This part joins a servo's two covers and carries motor, gears and sensor. 20,000 a year; IP67; sheds about 9 W.

Datum: lower joint z = 0, x from the centre of the 40.5 × 20.2 outline.
- Joints at z = 0 and 16.5: spigots 2 high, 1 inside the outline, 0.8 seal cord. M2 screws pass on 35.4 × 15.1.
- Motor, from below: 17 × 20, face z = 11.9, x = −9.33; boss 4.98 × 1; M1.6 screws 11.4 apart across; pinion 3.84 to z = 15.9.
- 2.02 pins: x = −0.75, foot z = 12.1; x = −9.9, foot z = 16.1.
- Gear 1, on the first pin: 14.5 across, from z = 14.45. Gear 2, on the second: 15.4 across, from z = 15.9; hollow, 8.4 bore, roof z = 19.8.
- Output, x = 10.25: 6 mm bearing bore, z = 15.7 to 19.2, 437 N; teeth 17.6 across from z = 17.9.
- Potentiometer below it: 3.48 pilot, M1.6 screws 13.6 apart lengthwise.
- Board: 16.9 wide, x = −0.25 to 18.6, z = 2.2 to 3.2.

Everything that sets a gear centre should be one piece, so the gear deck is the case's own bulkhead, 2.3 mm thick. 6061-T6 carries the motor's heat out; I mill it from bar and anodise it. Pin seats and bearing boss are cut in one set-up from above, motor pocket and lower joint from below.

- The second pin stands almost over the motor's pinion. A 7.8 mm hood bridges it, 0.3 mm inside gear 2, with a 4 mm room for the pinion.
- The hood is cut back to 7.38 mm radius from the first pin, so gear 1 drops straight down.
- The bearing boss is 5.99 mm on a 7 mm shoulder. Its foot bends at 437 × 3.25 / 31.6 mm³ = 45 MPa.
- Pads 3.2 mm across and 0.2 mm high take the gears' thrust.
- The motor pocket is 17.2 mm, which leaves 1.5 mm walls above the lower joint.
- The upper spigot drops to 1.15 mm under the output's teeth, 0.25 mm clear.

The model, in CadQuery:

```python
"""Middle case."""

import math
import cadquery as cq

CASE_L, CASE_W, CASE_R = 40.5, 20.2, 1.3
MIDDLE_H = 16.5
SCREW_INSET = 2.55
SCREW_PITCH = (CASE_L - 2 * SCREW_INSET, CASE_W - 2 * SCREW_INSET)
SCREW_HOLE = 2.1
LAND = 0.4
GLAND_W = 0.6
GLAND_H = 1.1
SPIGOT, SPIGOT_H = LAND + GLAND_W, 2
REBATE, REBATE_H = SPIGOT - 0.03, SPIGOT_H + 0.1
LEAD_IN, SMALL_LEAD_IN = 0.3, 0.15
WALL = 1.45
ROOM_CUT, ROOM_R = 4.7, 3.2
BAY_X = -4  # where the electronics bay meets the motor pocket
BOARD_LEDGE, BOARD_SEAT_H, BOARD_SEAT_R = 0.9, 3.2, 1.3  # the board's long edges lie between the middle case and the bottom cover
STAGE_1 = (0.3, 10, 47)
STAGE_3 = (0.3, 12, 49)
STAGE_4 = (0.5, 10, 34)
SHIFT = 0.4
MOTOR_SETBACK = 0.03  # more play in the first mesh, for the motor's pilot is cut from the other side of the deck


def centres(stage):
    return stage[0] * (stage[1] + stage[2]) / 2


def wheel_of(stage):
    return stage[0], stage[2], -SHIFT


def tip_d(gear):
    module, teeth, shift = gear
    return module * (teeth + 2 + 2 * shift)


OUTPUT_X = CASE_L / 2 - 10
CENTRE_X = OUTPUT_X - centres(STAGE_4)
FAR_X = CENTRE_X - centres(STAGE_3)
MOTOR_X = CENTRE_X - centres(STAGE_1) - MOTOR_SETBACK
PIN_SEAT = 2
CLOSE_FIT = 0.01
CLEARANCE = 0.1
BEARING = (6, 13, 3.5, 8.2)
JOURNAL = BEARING[0] - CLOSE_FIT
DECK_T, DECK_SUNK, DECK_WELL_W = 2.3, 2.3, 16.9
THRUST_D, THRUST_H = 3.2, 0.2  # pads under gears 1 and 2
HOOD_D, HOOD_H = 7.8, 5.35  # carries the far pin over the motor's pinion
PINION_ROOM_D, PINION_ROOM_H = 4, 4.2
GEAR_1_WAY = tip_d(wheel_of(STAGE_1)) + 0.3  # the hood is cut back, so that gear 1 drops straight onto its pin
SHOULDER_D, SHOULDER_H, SENSOR_BORE = 7, 1.5, 3.5  # the lower bearing's boss
OUTPUT_WAY_D, OUTPUT_WAY_W, OUTPUT_WAY_H = 18, 7, 1.15  # the spigot is lower under the output gear's teeth
MOTOR_POCKET = 17.2
MOTOR_BOSS_D, MOTOR_BOSS_H = 5, 1
MOTOR_SCREW_PITCH, SMALL_SCREW_HOLE = 11.4, 1.8
SMALL_SCREW = (1.6, 4, (3.2, 1.3))
SENSOR_SCREW_PITCH = 13.6
BOARD_GAP = 0.2
BOARD_X = -0.25
WELL_H = MIDDLE_H - DECK_SUNK  # the deck's faces, in the middle case
BAY_H = WELL_H - DECK_T
MOTOR_SPOTS = [(MOTOR_X, side * MOTOR_SCREW_PITCH / 2) for side in (-1, 1)]
SENSOR_SPOTS = [(OUTPUT_X + side * SENSOR_SCREW_PITCH / 2, 0) for side in (-1, 1)]


def at(x, z):
    return cq.Workplane("XY", origin=(x, 0, z))


def joint_outline(inset):
    """The case's outline drawn in by inset, its corners centred on the screws."""
    return (
        cq.Sketch()
        .rect(CASE_L - 2 * inset, CASE_W - 2 * inset)
        .vertices()
        .fillet(SCREW_INSET - inset)
    )


def room_outline(start, end_r=ROOM_R, ledge=0):
    """The room between the screw posts, narrowed by a ledge on each long side, from x = start to the +x end, where the servo's lead comes out."""
    x, y = CASE_L / 2 - WALL, CASE_W / 2 - WALL - ledge
    cut = ROOM_CUT - ledge
    lead_end = [(x - cut, -y), (x, cut - y), (x, y - cut), (x - cut, y)]
    motor_end = [(start, y), (start, -y)]
    return (
        cq.Sketch()
        .polygon([*lead_end, *motor_end, lead_end[0]])
        .vertices(cq.selectors.BoxSelector((OUTPUT_X, -CASE_W, -1), (CASE_L, CASE_W, 1)))
        .fillet(ROOM_R)
        .reset()
        .vertices("<X")
        .fillet(end_r)
        .reset()
    )


output_way = (
    cq.Sketch()
    .circle(OUTPUT_WAY_D / 2)
    .rect(OUTPUT_WAY_W, CASE_W)
    .rect(CASE_W, OUTPUT_WAY_W)
    .clean()
)
hood = (
    at(FAR_X, WELL_H).circle(HOOD_D / 2).extrude(HOOD_H)
    .cut(at(CENTRE_X, WELL_H).circle(GEAR_1_WAY / 2).extrude(HOOD_H))
)

case = (
    cq.Workplane("XY")
    .box(CASE_L, CASE_W, MIDDLE_H, centered=(True, True, False))
    .edges("|Z")
    .fillet(CASE_R)
    .union(at(0, MIDDLE_H).placeSketch(joint_outline(SPIGOT)).extrude(SPIGOT_H))  # locates the top cover
    .faces(">Z")
    .edges()
    .chamfer(SMALL_LEAD_IN)
    .cut(at(OUTPUT_X, MIDDLE_H + OUTPUT_WAY_H).placeSketch(output_way).extrude(SPIGOT_H))
    # the gear deck, and all that stands on it
    .cut(at(0, WELL_H).slot2D(2 * OUTPUT_X + DECK_WELL_W, DECK_WELL_W).extrude(DECK_SUNK + SPIGOT_H))
    .union(at(OUTPUT_X, WELL_H).circle(SHOULDER_D / 2).extrude(SHOULDER_H))
    .union(at(OUTPUT_X, WELL_H).circle(JOURNAL / 2).extrude(SHOULDER_H + BEARING[2]))
    .faces(">Z")
    .edges()
    .chamfer(LEAD_IN)
    .union(hood)
)
for x, base, depth in ((CENTRE_X, WELL_H, DECK_T), (FAR_X, WELL_H + HOOD_H, HOOD_H)):
    case = (
        case.union(at(x, base).circle(THRUST_D / 2).extrude(THRUST_H))
        .copyWorkplane(at(x, base + THRUST_H))
        .pushPoints([(0, 0)])
        .cskHole(PIN_SEAT, PIN_SEAT + 2 * SMALL_LEAD_IN, 90, depth + THRUST_H)
    )
case = (
    case.cut(at(OUTPUT_X, 0).circle(SENSOR_BORE / 2).extrude(CASE_L))
    .cut(at(0, WELL_H).pushPoints(MOTOR_SPOTS).circle(SMALL_SCREW_HOLE / 2).extrude(-DECK_T))
    .cut(at(0, WELL_H).pushPoints(SENSOR_SPOTS).circle(SMALL_SCREW[0] / 2).extrude(-DECK_T))  # M1.6 threads
    # the motor's pocket and the electronics bay
    .cut(at(MOTOR_X, 0).circle(MOTOR_POCKET / 2).extrude(BAY_H))
    .cut(at(0, 0).placeSketch(room_outline(BAY_X, ledge=BOARD_LEDGE)).extrude(BAY_H))
    # pilot for the motor's boss; the pinion's room opens toward gear 1
    .copyWorkplane(cq.Workplane(cq.Plane(origin=(MOTOR_X, 0, BAY_H), xDir=(1, 0, 0), normal=(0, 0, -1))))
    .pushPoints([(0, 0)])
    .cskHole(MOTOR_BOSS_D, MOTOR_BOSS_D + 2 * LEAD_IN, 90, MOTOR_BOSS_H + CLEARANCE)
    .cut(at(MOTOR_X, BAY_H).circle(PINION_ROOM_D / 2).extrude(PINION_ROOM_H))
    .cut(at(0, 0).placeSketch(joint_outline(LAND)).extrude(GLAND_H))
)
gland_edges = case.faces("<Z").val().innerWires()[0].Edges()
case = (
    case.newObject(gland_edges)
    .chamfer(SMALL_LEAD_IN)
    .cut(at(0, 0).placeSketch(joint_outline(REBATE)).extrude(REBATE_H))  # for the bottom cover's spigot
    .cut(at(0, 0).placeSketch(room_outline(BOARD_X - BOARD_GAP, end_r=BOARD_SEAT_R)).extrude(BOARD_SEAT_H))
    .cut(at(0, 0).rarray(*SCREW_PITCH, 2, 2).circle(SCREW_HOLE / 2).extrude(CASE_L))
)

result = case
```
